In a 20 A breaker pole a silver tip must be held in front of the trip solenoid and fed from its coil, and the arc drawn there must be led over a stack of steel plates. From the solenoid's axis and the front face of its yoke, which reaches 4.5 mm below the axis, the 5 mm tip is centred 7 mm below, its back 1.2 mm in front; the coil's 2.2 mm wire ends 10.7 mm below, 3.1 mm behind and 4.1 mm aside; the top plate's upper face is 13.2 mm below, from 6 to 21 mm behind, and the plates have 1.3 mm between them; grooves in the case, 1.3 mm high and 11.1 mm apart at their floors, are centred 11.3 mm below. A 2 mm striker moves along the axis, faults reach 6 kA, and 8,000 are needed a year.

Tip, coil and arc plates can share one conductor: a copper strip 11 × 1.2 mm, stamped and folded once into an L. Copper carries the load easily, 20 / 13.2 = 1.5 A/mm², and takes both the brazed tip and the welded coil end.

The upright leg is 9.4 mm high. It carries the tip in front and laps the yoke by 2 mm behind, and it ends 1.5 mm below the striker.

The other leg runs 22.2 mm back, as far as the plates do. Its underside is 1.3 mm above the top plate, the same gap as between the plates, so it closes the stack as one more step for the arc. The fold is 2.4 mm in radius outside and starts right at the tip's lower edge. The arc's foot can run round it without meeting a sharp corner.

The strip's edges sit in the case's grooves, with 0.1 mm to spare in height.

The model, in FreeCAD:

```python
"""Pole contact. It carries the tip, and leads the arc over the chute.

y runs forward and z up. The solenoid's axis lies at x = 0, z = 33.5, and the front face of its yoke at y = -2.
"""

import math
import FreeCAD as App
import Part
from FreeCAD import Vector

band_w, band_t = 11, 1.2  # the strip's width and thickness
solenoid_at = (-2, 33.5)
pole_contact_y = solenoid_at[0] + band_t
chute_y = -23

w = band_w
t = band_t
r = t  # inside radius of the bend

pole_contact_line = [
    Vector(-w / 2, chute_y, 21.6),
    Vector(-w / 2, pole_contact_y, 21.6),
    Vector(-w / 2, pole_contact_y, 31),
]
start, corner, end = pole_contact_line
centre = corner + Vector(0, -(r + t), r + t)


def on_bend(radius, angle):
    """A point on the bend, at an angle in degrees from +y toward +z."""
    a = math.radians(angle)
    return centre + Vector(0, radius * math.cos(a), radius * math.sin(a))


# The section of the strip, whose thickness lies to the left of the line
outer = [on_bend(r + t, a) for a in (-90, -45, 0)]
inner = [on_bend(r, a) for a in (0, -45, -90)]
end_left = end + Vector(0, -t, 0)
start_left = start + Vector(0, 0, t)

section = Part.Wire([
    Part.LineSegment(start, outer[0]).toShape(),
    Part.Arc(*outer).toShape(),
    Part.LineSegment(outer[2], end).toShape(),
    Part.LineSegment(end, end_left).toShape(),
    Part.LineSegment(end_left, inner[0]).toShape(),
    Part.Arc(*inner).toShape(),
    Part.LineSegment(inner[2], start_left).toShape(),
    Part.LineSegment(start_left, start).toShape(),
])

result = Part.Face(section).extrude(Vector(w, 0, 0))
Part.show(result)
```
